- Carries a gear motor's last gear and turns a vending spiral at 7.5 rpm.
- Heights from the rear bush's thrust face, forward positive.
- Two bronze bushes, bore 8 H7: the rear from -8 to 0, with a 0.5 mm chamfer at its thrust face and a 16 mm flange; the front from 11.3 to 19.3, fitted over the shaft's front end.
- Gear: sintered steel, 4.5 wide, bore 9 mm, rear face at 2.0, pushed on from the front. Then a ring and a washer, bores 8.1.
- Customer's coupling: 8 mm shaft, tip at 42.7, flat 16 long, 7.3 across.
- Loads: 6 N m peak, 100 N sideways at 34.7, 250 N pushed on the tip.
- 50,000 a year.

Everything but the rear bush goes on from the front, so the diameters step down that way: a 12 mm shoulder, the gear seat, then 8 mm to the tip. Turned from 12 mm bar, more than half would become chips. Cold heading in 16MnCr5 upsets the shoulder from thinner wire instead.

The shoulder is 2 mm thick. Its rear face takes the 250 N push on the bush's flange, and its front face stops the gear. The 0.5 mm fillet behind it fits the bush's chamfer.

The gear seat is knurled, hardened and ground to 9.04 mm on the crests, 0.04 over the bore, to hold 6 N m without a key. A 1 mm taper leads the gear on.

The journals are ground to 7.965 mm all along, since the front bush has to pass over the tip. The side load bends the shaft at 100 × 19.4 / 49.6 = 39 MPa. In torsion even a 7.3 mm round would see only 79 MPa.

CAD program (CadQuery, mm):

```python
"""Output shaft. Z points forward, and the rear bush's thrust face lies at Z = -6.7: the brief's heights are Z + 6.7."""

import cadquery as cq

OUTPUT_GEAR_WIDTH = 4.5
GEAR_SEAT = 9  # bore of the output gear
SEAT_GRIP = 0.04
LEAD_IN = 0.3
SHAFT, SHAFT_UNDER = 8, 0.035  # ground to within 0.005 of this: it runs with 0.03 to 0.055 in the bushes
SHAFT_TIP = 36
FLAT_LENGTH = 16
ACROSS_FLAT = 7.3
GEAR_BACK = -4.7
GEAR_FRONT = GEAR_BACK + OUTPUT_GEAR_WIDTH
SHOULDER, SHOULDER_WIDTH, SHOULDER_R, SEAT_LEAD = 12, 2, 0.5, 1  # the shoulder's ground back runs on the rear bush's flange
BUSH_LENGTH = 8
REAR_THRUST = GEAR_BACK - SHOULDER_WIDTH
SHAFT_END = REAR_THRUST - BUSH_LENGTH

journal, seat = (SHAFT - SHAFT_UNDER) / 2, (GEAR_SEAT + SEAT_GRIP) / 2
shaft = (
    cq.Workplane("XZ")
    .moveTo(0, SHAFT_END)
    .lineTo(journal - LEAD_IN, SHAFT_END)
    .lineTo(journal, SHAFT_END + LEAD_IN)
    .lineTo(journal, REAR_THRUST - SHOULDER_R)
    .tangentArcPoint((journal + SHOULDER_R, REAR_THRUST), relative=False)
    .lineTo(SHOULDER / 2, REAR_THRUST)
    .lineTo(SHOULDER / 2, GEAR_BACK)
    .lineTo(seat, GEAR_BACK)
    .lineTo(seat, GEAR_FRONT - SEAT_LEAD)  # knurled seat
    .lineTo(journal, GEAR_FRONT)
    .lineTo(journal, SHAFT_TIP - LEAD_IN)
    .lineTo(journal - LEAD_IN, SHAFT_TIP)
    .lineTo(0, SHAFT_TIP)
    .close()
    .revolve(360, (0, 0, 0), (0, 1, 0))
)
flat = (
    cq.Workplane("XY")
    .box(SHAFT, SHAFT, FLAT_LENGTH, centered=(False, True, False))
    .translate((ACROSS_FLAT - journal, 0, SHAFT_TIP - FLAT_LENGTH))
)

result = shaft.cut(flat)
```
